- Brings the torch's turning motion into a robot's tilting head, along the tilt axis. It joins a crown wheel outside to a bevel wheel inside.
- Distances outward from the head's centre:
  - bevel wheel's hub: -4 to 8.7 mm, bore 11.97
  - two needle bearings for a 12 mm shaft, without inner rings: 10.2 to 20.2 and 20.5 to 30.5
  - the sleeve round those bearings ends at 31 and turns separately
  - crown wheel's hub: 33.5 to 44 mm, bore 19.98; a 20 x 28 mm shim, nominally 0.5 thick, lies in front of it to set its mesh
- Both wheels are pressed on and have 4 x 4 x 8 mm keys.
- Peak torque 20 N m, both ways, in grease.
- 1,000 a year.

The needles run straight on this shaft, so it has to be as hard as a bearing ring. That settles the material: 16MnCr5, case-hardened, then ground where the needles run and the wheels sit.

The 12 mm part goes from -4 to 31.5 mm, through the bevel wheel and both bearings. In plain torsion it sees 16 x 20,000 / (π x 12³) = 59 MPa; the key seat raises that, with room to spare. The outer end is 20.01 mm thick for the crown wheel. Between them a collar of 23.5 mm, from 31.5 to 33, gives the shim its seat and stays 0.5 mm off the sleeve.

The press fits carry the torque. At the bevel wheel, 0.03 mm of interference holds roughly 60 N m, three times the peak, and the keys back them up. Their seats are milled before hardening.

CAD program (CadQuery, mm):

```python
"""Cross shaft."""

import cadquery as cq

EDGE = 0.5  # lead-in chamfer
RING_FIT = 0.01
SHIM = 0.5  # picked from 0.3 to 0.7, to set a preload or a mesh

TILT_BEARING_BORE, TILT_BEARING_WIDTH = 20, 7  # 6804-2RS
TILT_BEARING_X = 22.5
NEEDLES_BORE = 12  # HK1210
TILT_FLOOR = 5
TRUNNION_D = TILT_BEARING_BORE + RING_FIT
COLLAR_D = 23.5
COLLAR_X = TILT_BEARING_X + TILT_BEARING_WIDTH
CROWN_HUB = (33.5, 44)


def make_key(width, height, length, shaft, z):
    """DIN 6885 A, on the +x side"""
    key_floor = shaft / 2 - 0.6 * height
    return (
        cq.Workplane("YZ", origin=(key_floor, 0, z))
        .slot2D(length, width, 90)
        .extrude(height)
    )


CROWN_KEY = make_key(4, 4, 8, 20, sum(CROWN_HUB) / 2)
CROSS_KEY = make_key(4, 4, 8, 12, 2)

bottom = 1 - TILT_FLOOR
collar_bottom = COLLAR_X + 2
collar_top = CROWN_HUB[0] - SHIM
top = CROWN_HUB[1]

cross_shaft = (
    cq.Workplane("XZ")
    .polyline([
        (0, bottom),
        (NEEDLES_BORE / 2 - EDGE, bottom),
        (NEEDLES_BORE / 2, bottom + EDGE),
        (NEEDLES_BORE / 2, collar_bottom),
        (COLLAR_D / 2 - EDGE, collar_bottom),
        (COLLAR_D / 2, collar_bottom + EDGE),
        (COLLAR_D / 2, collar_top - EDGE),
        (COLLAR_D / 2 - EDGE, collar_top),
        (TRUNNION_D / 2, collar_top),
        (TRUNNION_D / 2, top - EDGE),
        (TRUNNION_D / 2 - EDGE, top),
        (0, top),
    ])
    .close()
    .revolve(360, (0, 0, 0), (0, 1, 0))
)

result = cross_shaft.cut(CROSS_KEY).cut(CROWN_KEY)
```
